Four bolts hold a servo motor's aluminium body together, 32,000 a year. From the seat under its head, each passes 25 mm of casting with a 3.4 mm hole and 79 mm of extrusion with a 3.5 mm hole, then enters an M3 thread that is 7.5 mm deep. The head lies in a pocket 7.4 mm wide and 8 mm deep and is tightened along its axis; the joints must stay closed while bolt and body warm together from 20 to 116 °C.

The clamped length is 25 + 79 = 104 mm. With 6 mm in the thread, twice its diameter, the bolt is 110 mm long under the head, beyond the standard M3 range, so it is made for the job. Cold heading and thread rolling suit 32,000 a year.

Heat decides the strength. Aluminium outgrows steel by about 11e-6 per kelvin, so 96 K can add up to 11e-6 x 96 x 205,000 = 216 MPa to the tightening stress. 23MnB4, hardened to class 10.9, leaves ample room for both.

The shank is 2.68 mm, the diameter from which an M3 thread is rolled, so the wire needs no second size. It also passes the long holes freely. The thread is 12 mm long and starts 6 mm before the joint. The head is 5.5 mm across with a 2.5 mm hex socket, and fits the pocket. Zinc plating protects the exposed heads.

The part in FreeCAD (millimetres):

```python
"""Tie bolt. Longer than any standard M3 screw; the thread is rolled on its thin shank"""

import math

import FreeCAD as App
import Part
from FreeCAD import Vector

TIE_L, TIE_SHANK, TIE_ROLLED, TIE_SOCKET = 110, 2.68, 12, 1.6  # tie bolts
SCREW_HEADS = {2.5: (4.5, 2), 3: (5.5, 2.5), 4: (7, 3), 5: (8.5, 4)}  # ISO 4762: head, key


def rz(r, z):
    return Vector(r, 0, z)


def fillet(centre, radius, start, end):
    """A rounded corner of the section, between two angles in degrees."""
    angles = [math.radians(a) for a in (start, (start + end) / 2, end)]
    return Part.Arc(*[centre + rz(radius * math.cos(a), radius * math.sin(a)) for a in angles]).toShape()


head, key = SCREW_HEADS[3]
shank_r, head_r = TIE_SHANK / 2, head / 2

# Half the section of the bolt, from its axis out
section = Part.Face(Part.Wire([
    Part.makeLine(rz(0, -TIE_L), rz(shank_r, -TIE_L)),
    Part.makeLine(rz(shank_r, -TIE_L), rz(shank_r, -0.15)),
    fillet(rz(shank_r + 0.15, -0.15), 0.15, 180, 90),
    Part.makeLine(rz(shank_r + 0.15, 0), rz(head_r, 0)),
    Part.makeLine(rz(head_r, 0), rz(head_r, 3 - 0.3)),
    fillet(rz(head_r - 0.3, 3 - 0.3), 0.3, 0, 90),
    Part.makeLine(rz(head_r - 0.3, 3), rz(0, 3)),
    Part.makeLine(rz(0, 3), rz(0, -TIE_L)),
]))
bolt = section.revolve(Vector(0, 0, 0), Vector(0, 0, 1), 360)

rolled = Part.makeCylinder(3 / 2, TIE_ROLLED, Vector(0, 0, -TIE_L))
bolt = bolt.fuse(rolled).removeSplitter()

corner_r = key / 2 / math.cos(math.pi / 6)
corners = [
    Vector(corner_r * math.cos(i * math.pi / 3), corner_r * math.sin(i * math.pi / 3), 3)
    for i in range(6)
]
socket = Part.Face(Part.makePolygon(corners + corners[:1])).extrude(Vector(0, 0, -TIE_SOCKET))
bolt = bolt.cut(socket)

result = bolt
Part.show(result)
```
